This piece closes a motor's rear bearing bore and is the floor on which an optical encoder is built, so it must be true to the shaft. Measured back from the housing's rear face, the bore is 40.01 across and holds two wave washers (33 to 39) from -3.9 to -1.9, which must be kept pressed with 200 N; a 14 mm shaft passes through and a hub 18 across turns from 4.0 on. Left and right are as seen from behind, and angles run anticlockwise from the right. The housing has M2.5 threads on radius 24.8 at 95, 215 and 335 degrees, and on radius 25.5 at 5, 125 and 245, where long screws also hold a moulded ring with spigots 4.6 across and 1 long. A detector board, 14 x 20, lies on the rear, centred 17.6 left of the axis, with pins 0.8 proud underneath and M2 screws 21.5 left and 7.2 above and below. The yearly number is 20,000.

Screw clearance alone would let the base wander 0.2 mm, so a pilot of 39.98 enters the bearing's own bore with 0.03 play. It is 1.9 long, which presses the washers to their 2.0 height. The 200 N comes to 67 N on each of the three base screws.

The plate is 3.5 thick and so stays 0.5 short of the turning hub. It is 58 across, and its 15 mm bore clears the shaft by 0.5.

The casting in A380 brings the pocket for the board's pins, 16 x 9.4 and 1.5 deep, without milling. Pilot, bore and both faces are then turned, since they set the encoder's position. The three holes for the long screws are counterbored 4.9 wide and 1.2 deep, so the ring's spigots drop in and don't bottom. Two M2 threads take the detector board, one on each side of the pocket.

The model, in CadQuery:

```python
"""Encoder base."""

from math import cos, radians, sin
import cadquery as cq

FLANGE = 80
HALF = FLANGE / 2
COVER_AT = 139
STOCK = 0.5
THREADS = {2: (0.4, 1.6, 2.4), 2.5: (0.45, 2.05, 2.9), 3: (0.5, 2.5, 3.4), 4: (0.7, 3.3, 4.5), 5: (0.8, 4.2, 5.5)}
REAR_BEARING, REAR_BEARING_AT = (17, 40, 12, 24.4), 129.6  # 6203, floating
REAR_SEAT_D = REAR_BEARING[1] + 0.01
WAVE_H, WAVE_T = 1.5, 0.5  # two washers, nested: 200 N forward, more than the rated thrust of 147 N
WAVE_AT = REAR_BEARING_AT + REAR_BEARING[2]
LEAD_SLOT_ANGLE = 80
SPACER_ANGLES = [LEAD_SLOT_ANGLE - 15 + 120 * k for k in range(3)]
MOUNT_ANGLES = [a - 60 for a in SPACER_ANGLES]
PLATFORM_H = 6.5
MOULDED_PLAY = 0.3  # on the diameter: the least where a moulding slips into or over another piece
BASE_AT, BASE_T, BASE_BORE, ENCODER_D, ENCODER_SCREW_R = COVER_AT + PLATFORM_H, 3.5, 15, 58, 25.5
BASE_PILOT_D, BASE_PILOT_L = REAR_SEAT_D - 0.03, BASE_AT - WAVE_AT - WAVE_H - WAVE_T  # the base is the rear bearing's cap, centred in the same bore
BASE_SCREW_R, BASE_SCREW_ANGLES = 24.8, [a - 30 for a in MOUNT_ANGLES]
COLUMN_SPIGOT = (4.6, 1)
DETECTOR_BOARD_X = -17.6
DETECTOR_SCREWS = [(-21.5, 7.2), (-21.5, -7.2)]
DETECTOR_POCKET, DETECTOR_POCKET_DEPTH = (16, 9.4), 1.5  # under the board's pins and copper


def polar(radius, angle):
    return radius * cos(radians(angle)), radius * sin(radians(angle))


def around(radius, angles):
    return [polar(radius, a) for a in angles]


def turned(*points):
    """A round feature from its (radius, z) outline."""
    return cq.Workplane("XZ").polyline(points).close().revolve(360, (0, 0), (0, 1))


def facing_front(x, z):
    """A plane whose normal points to the shaft's tip."""
    return cq.Plane(origin=(x, 0, z), xDir=(1, 0, 0), normal=(0, 0, -1))


BASE_SCREWS = around(BASE_SCREW_R, BASE_SCREW_ANGLES)
ENCODER_SCREWS = around(ENCODER_SCREW_R, MOUNT_ANGLES)
BASE_PILOT = [(BASE_PILOT_D / 2 - 0.3, -BASE_PILOT_L), (BASE_PILOT_D / 2, 0.3 - BASE_PILOT_L), (BASE_PILOT_D / 2, 0)]


def encoder_base_casting():
    front, back, rim = -BASE_PILOT_L - STOCK, BASE_T + STOCK, ENCODER_D / 2
    bore, pilot = BASE_BORE / 2 - STOCK, BASE_PILOT_D / 2 + STOCK
    pocket = (
        cq.Workplane(facing_front(DETECTOR_BOARD_X, back))
        .placeSketch(cq.Sketch().rect(*DETECTOR_POCKET).vertices().fillet(2))
        .extrude(DETECTOR_POCKET_DEPTH + STOCK, taper=3)
    )
    return turned(
        (bore + 0.1, front), (pilot - 0.1, front), (pilot, -STOCK), (rim + 0.1, -STOCK), (rim, back), (bore + 0.2, back), (bore, -STOCK)
    ).cut(pocket)


bore = BASE_BORE / 2
base = (
    encoder_base_casting()
    .intersect(turned((bore, -BASE_PILOT_L), *BASE_PILOT, (HALF, 0), (HALF, BASE_T), (bore, BASE_T)))
    .copyWorkplane(cq.Workplane("XY", origin=(0, 0, BASE_T)))
    .pushPoints(ENCODER_SCREWS)
    .cboreHole(THREADS[2.5][2], COLUMN_SPIGOT[0] + MOULDED_PLAY, COLUMN_SPIGOT[1] + 0.2)
    .pushPoints(BASE_SCREWS)
    .hole(THREADS[2.5][2])
    .pushPoints(DETECTOR_SCREWS)
    .hole(2)  # tapped M2
)

result = base
```
